- Stiffens the open rim of a saxophone bell and gives its edge something to be rolled round.
- The bell is 0.8 mm soft brass sheet, and its edge closes over this part.
- Finished rim: 85 mm outside diameter, measured over the rolled bead.
- The bead may be at most 3.5 mm thick, or it looks clumsy and catches in the case.
- The rim takes 100 N on one edge when the instrument is put down hard.
- Moisture can creep into the bead, so the part must not corrode against brass.
- Yearly need: 300.

A rolled edge with nothing in it flattens at the first knock, so the bead gets a solid core. I use round C260 brass wire, the same alloy as the bell, so there is no second metal in a damp crevice.

The bead's thickness is the wire plus two walls. With 1.5 mm wire that is 1.5 + 2 × 0.8 = 3.1 mm, under the 3.5 limit. The sheet then bends round a 0.75 mm radius, about its own thickness, which soft brass accepts.

The hoop's size follows from the finished rim: 85 − 3.1 = 81.9 mm mean diameter, or 257 mm of wire. It is rolled to a plain ring. It needs no other feature, because the bell's edge wraps it and holds it all the way round.

The part in FreeCAD (millimetres):

```python
"""Rim wire."""

import FreeCAD as App
import Part
from FreeCAD import Vector

BELL_D = 85
BEAD_D = 3.1
RIM_WIRE_D = 1.5

result = Part.makeTorus(BELL_D / 2 - BEAD_D / 2, RIM_WIRE_D / 2)
Part.show(result)
```
